This piece is the upturned front end of a helicopter's landing skid. It must let the aircraft slide forward over a charged fire hose, 75 mm high, without digging in.

It plugs into a horizontal sleeve with a bore of 40.2 mm. Datum is the middle of the sleeve, where it butts against the skid tube. The sleeve reaches 65 mm forward from there. One M6 bolt crosses it horizontally at 42 mm, through 6.4 mm holes. The sleeve's underside stands on the ground, 22.5 mm below its axis.

In a nose-first landing the whole share of one front leg, 1,530 N upward, may act at the very tip. Expect grit, mud and water. Sixty are needed a year, two per aircraft.

A 40 x 2.5 mm tube fills the sleeve's bore, so the tip needs no adapter. I bend it from 6061 in the softer T4 state, then age it to T6, because the hard tube could crack in the bend.

The first 135 mm are straight: 65 mm in the sleeve, and the rest to keep the bend well clear of it. Then the tube turns up through 50° on a radius of 120 mm, three diameters, and runs on for 62 mm. The lower edge of its mouth ends about 100 mm above the ground, so a 75 mm hose meets a slope and not an open end.

That edge lies 282 mm forward of the datum, 217 mm beyond the sleeve. There 1,530 N gives 332 N m, and with a section modulus of 2,600 mm³ that is 128 MPa, against a yield of 276. A 6.4 mm cross hole at 42 mm takes the bolt. It is drilled after ageing.

The model, in FreeCAD:

```python
"""Skid tip."""

from math import cos, radians, sin
import FreeCAD as App
import Part
from FreeCAD import Vector

X, Y, Z = Vector(1, 0, 0), Vector(0, 1, 0), Vector(0, 0, 1)
LEG_D, LEG_WALL = 40, 2.5
SLEEVE_BOLT = 42
TIP_STRAIGHT, TIP_R, TIP_ANGLE, TIP_END = 135, 120, 50, 62


def cross_drill(shape, centres, way, d, length=120):
    bits = [Part.makeCylinder(d / 2, length, c - way * (length / 2), way) for c in centres]
    return shape.cut(bits)


def bent_rod(d):
    """A straight leg along -x, a bend up towards +z and a straight end."""
    bend_start = X * -TIP_STRAIGHT
    bend_centre = bend_start + Z * TIP_R
    angle = radians(TIP_ANGLE)
    bend_end = bend_centre + Vector(-sin(angle), 0, -cos(angle)) * TIP_R
    way_out = Vector(-cos(angle), 0, sin(angle))

    leg = Part.makeCylinder(d / 2, TIP_STRAIGHT, Vector(0, 0, 0), X * -1)
    section = Part.Face(Part.Wire(Part.makeCircle(d / 2, bend_start, X * -1)))
    bend = section.revolve(bend_centre, Y, TIP_ANGLE)
    end = Part.makeCylinder(d / 2, TIP_END, bend_end, way_out)
    return leg.multiFuse([bend, end]).removeSplitter()


def bent_tube(d, wall):
    return bent_rod(d).cut(bent_rod(d - 2 * wall))


tip = bent_tube(LEG_D, LEG_WALL)
tip = cross_drill(tip, [Vector(-SLEEVE_BOLT, 0, 0)], Y, 6.4)

result = tip
Part.show(result)
```
